Inside the thin plywood wall of a small robot, this piece backs a glued-in bearing boss of 15.9 mm diameter and the M6 bolt of a belt idler. From the boss's centre, the bolt's middle position is 12.4 mm forward and 24.9 mm up; it slides 4 mm up and down from there under an 18 mm washer, whose seat must be 15 mm off the wall, and a floor strip's top lies 19 mm below the boss's centre. The boss passes on up to 5 Nm of tilting moment from a wheel, the belt pulls the idler forward and down with up to 270 N, and two pieces are needed a year for dry indoor use.

Both loads come in through holes near an edge, and from changing directions. Solid wood could split along its grain there, so I use 15 mm plywood, whose layers cross. Its thickness also sets the idler's washer at the right distance.

The block is 44 x 56 mm. Its lower edge is 15.1 mm below the boss's centre, which leaves 7 mm of wood under the 16 mm hole and 4 mm of air above the floor strip. At the top it gives the washer a full seat even with the bolt at the end of its travel. The slot is 6.6 mm wide and lets the bolt move 8 mm. About 13 mm of wood remains between slot and boss.

If the block alone took the belt's pull, the bolt would press on it with 270 / (6 x 15) = 3 MPa.

A router cuts outline, slot and hole in one setting, so their spacing holds. The outer corners are rounded to 6 mm.

The part in build123d (millimetres):

```python
"""Pivot doubler.

X is the robot's y, aft from its nose, and Y its z, up from the bottom of its front wheels, both with the hull level; Z = 0 is the middle of the block's thickness.
The boss's centre is at X 415.35, Y 125.11.
"""

import math
from build123d import *

def sin(degrees):
    return math.sin(math.radians(degrees))


def cos(degrees):
    return math.cos(math.radians(degrees))


CLEAR = {2: 2.2, 2.5: 2.8, 3: 3.4, 4: 4.5, 6: 6.6}  # clearance holes
BATTEN = 15  # the thickness of this plywood block
WHEEL_D = 70
FRONT_AXLE_Y, WHEELBASE = 162, 330
REAR_DROP = 8  # the rear arms are mounted lower, so the hull stands a little nose down
ARM_SLOPE = 52
ARM_REACH = 124.5
BOSS_HOLE = 16
PIVOT_Y, PIVOT_Z = FRONT_AXLE_Y - ARM_REACH * cos(ARM_SLOPE), WHEEL_D / 2 + ARM_REACH * sin(ARM_SLOPE)
IDLER_Y = 403
IDLER_Z = 150
TAKE_UP = 8  # the idler's bolt slides so far in its slot
PIVOT_DOUBLER = (387, 431, 110, 166)  # y and z: it backs the rear pivot and the idler


def idler_slot():
    with BuildSketch() as slot:
        with Locations((IDLER_Y, IDLER_Z)):
            SlotCenterToCenter(TAKE_UP, CLEAR[6], rotation=90)
    return slot.sketch


front, back, low, high = PIVOT_DOUBLER
with BuildPart() as doubler:
    with BuildSketch():
        with Locations(((front + back) / 2, (low + high) / 2)):
            RectangleRounded(back - front, high - low, 6)
        add(idler_slot(), mode=Mode.SUBTRACT)
    extrude(amount=BATTEN / 2, both=True)
    with Locations((PIVOT_Y + WHEELBASE, PIVOT_Z - REAR_DROP)):
        Hole(BOSS_HOLE / 2)

result = doubler.part
```
